This part is the trunk of a small walking robot, 300 a year; all positions are in mm from the waist's axis, with y backwards and z up. It stands on the waist yoke at z = 22.5 (four 2 mm pins at x, y = ±4), holds a strap across its top by pins at x = ±8, z = 44 on its faces at y = −28 and 33, lets a 14 mm cable bushing through its floor at y = 22, and carries a 62 x 36 mm circuit board behind it on 4.2 mm posts at x = ±18, z = 31 and x = ±24, z = 42. Two shoulder joints turn on fore-aft axes at x = ±27, z = 33, where moving tails sweep a 9.4 mm radius near y = −13.5 and 24.5 and a screwdriver must reach from behind; when the robot falls on its back, the desk mustn't hit the board's plugs and wires, which reach y = 66.

An open tray does most of this: a floor with a front and a back wall, 62 mm wide and 61 mm deep, with open sides for the shoulders. It is 1 mm aluminium 5052-H32, cut by laser and bent, since 300 a year pays for no die.

For falls, two wings bend backwards from the back wall's sides. They are 12 mm high and end at y = 69, 3 mm beyond the wires, so they land first. They belong to the same blank and add two bends but no parts.

The floor's upper face is 9.5 mm below the shoulder axes, only 0.1 mm clear of the sweeping tails. Four notches, 9 mm deep and 4 mm wide, open it there.

The back wall has 4.2 mm holes for the posts and a 4.5 mm hole on each shoulder axis for the screwdriver, used with the board off. The front wall has a grid of 2.2 mm holes at 8 mm pitch.

CAD program (CadQuery, mm):

```python
"""Chest. Its origin lies on the waist's axis."""

import cadquery as cq

SHEET, BEND_R = 1, 1
END_R = 3
GRID = 8
HOLE = 2.2
MARK_HOLE = 1.5
HALF = GRID / 2
SQUARE = [(u, v) for u in (-HALF, HALF) for v in (-HALF, HALF)]
CRADLE_FOOT = 27
YOKE_WEB, YOKE_IDLER, YOKE_HORN = 22.5, 15, 21  # outside faces
HORN_T = 2
PLATE_Z = YOKE_HORN + HORN_T
CHEST_W, CHEST_FRONT, CHEST_TOP = 62, 28, 48
CHEST_BACK = 33
WING_X, WING_Z, WING_H, WING_END = 33.5, 39, 12, 69  # two wings reach past the board's plugs and take a fall on the back
GROMMET_Y = 22
GROMMET_HOLE = 14
CHEST_ROWS, CHEST_COLUMNS = (28, 36, 44), (20, 28)
NOTCH_W, NOTCH_Z = 7.5, 41
ROLL_X, ROLL_Y, ROLL_Z = CRADLE_FOOT, 1, 33  # the two roll servos lie foot to foot in the chest
SWING_L, SWING_W, SWING_R = 9, 4, 1  # notches in the chest's floor, where the tails of the roll yokes and their horn plates swing
SWING_NOTCHES = [(s * CHEST_W / 2, ROLL_Y + y + SHEET / 2) for s in (-1, 1) for y in (-YOKE_IDLER, PLATE_Z)]
DRIVER_HOLE = 4.5  # through the chest's back to each roll horn's screw
STANDOFF_D = 4.2
STANDOFFS = [(s * x, z) for s in (-1, 1) for x, z in ((18, 31), (24, 42))]


def trough(width, front, back, bottom, radius):
    """A block up to the chest's top, with its two lower edges rounded."""
    return (
        cq.Workplane("XY", origin=(0, (front + back) / 2, bottom))
        .box(width, back - front, CHEST_TOP - bottom, centered=(True, True, False))
        .edges("|X and <Z")
        .fillet(radius)
    )


def pierce(part, plane, spots, d=HOLE):
    """Holes through the sheet that has one face on the plane."""
    return part.cut(cq.Workplane(plane).pushPoints(spots).circle(d / 2).extrude(SHEET + 0.1, both=True))


def kit_face(part, plane, middle=MARK_HOLE):
    """The kit's standard face: four rivet holes on the grid, and one in the middle."""
    part = pierce(part, plane, SQUARE)
    return pierce(part, plane, [(0, 0)], middle)


low, middle, top = CHEST_ROWS
holes = [(x, z) for x in CHEST_COLUMNS for z in CHEST_ROWS] + [(HALF, low), (HALF, middle), (GRID, top)]

inside = trough(CHEST_W + 2, SHEET - CHEST_FRONT, CHEST_BACK - SHEET, YOKE_WEB + SHEET, BEND_R)
chest = (
    trough(CHEST_W, -CHEST_FRONT, CHEST_BACK, YOKE_WEB, BEND_R + SHEET)
    .cut(inside)
    .edges("|Y and >Z")
    .fillet(END_R)
)

bend_x, bend_y = WING_X - SHEET - BEND_R, CHEST_BACK + BEND_R  # centre of the wing's bend
wing = (
    cq.Workplane("XY", origin=(0, 0, WING_Z - WING_H / 2))
    .moveTo(CHEST_W / 2 - SHEET, CHEST_BACK - SHEET)
    .lineTo(bend_x, CHEST_BACK - SHEET)
    .tangentArcPoint((WING_X, bend_y), relative=False)
    .lineTo(WING_X, WING_END)
    .lineTo(WING_X - SHEET, WING_END)
    .lineTo(WING_X - SHEET, bend_y)
    .tangentArcPoint((bend_x, CHEST_BACK), relative=False)
    .lineTo(CHEST_W / 2 - SHEET, CHEST_BACK)
    .close()
    .extrude(WING_H)
    .edges("|X and >Y")
    .fillet(END_R)
)
chest = chest.union(wing).union(wing.mirror("YZ"))

notch = (
    cq.Workplane("XY")
    .box(NOTCH_W, 2 * CHEST_W, 2 * (CHEST_TOP - NOTCH_Z))
    .edges("|Y")
    .fillet(0.5)
    .translate((0, 0, CHEST_TOP))
)
chest = chest.cut(notch)

swing = cq.Sketch().push(SWING_NOTCHES).rect(2 * SWING_L, SWING_W).reset().vertices().fillet(SWING_R)
chest = chest.cut(cq.Workplane("XY", origin=(0, 0, YOKE_WEB)).placeSketch(swing).extrude(SHEET))

front = cq.Plane.named("XZ", origin=(0, -CHEST_FRONT, 0))
back = cq.Plane.named("XZ", origin=(0, CHEST_BACK, 0))
floor = cq.Plane.named("XY", origin=(0, 0, YOKE_WEB))
chest = pierce(chest, front, [(s * x, z) for x, z in holes for s in (-1, 1)])
chest = pierce(chest, front, [(s * (CHEST_COLUMNS[0] + HALF), low + HALF) for s in (-1, 1)], MARK_HOLE)
chest = pierce(chest, front, [(0, low + HALF)])
chest = pierce(chest, back, [(s * GRID, top) for s in (-1, 1)])
chest = pierce(chest, back, STANDOFFS, STANDOFF_D)
chest = pierce(chest, back, [(s * ROLL_X, ROLL_Z) for s in (-1, 1)], DRIVER_HOLE)
chest = kit_face(chest, floor)
chest = pierce(chest, floor, [(0, GROMMET_Y)], GROMMET_HOLE)

result = chest
```
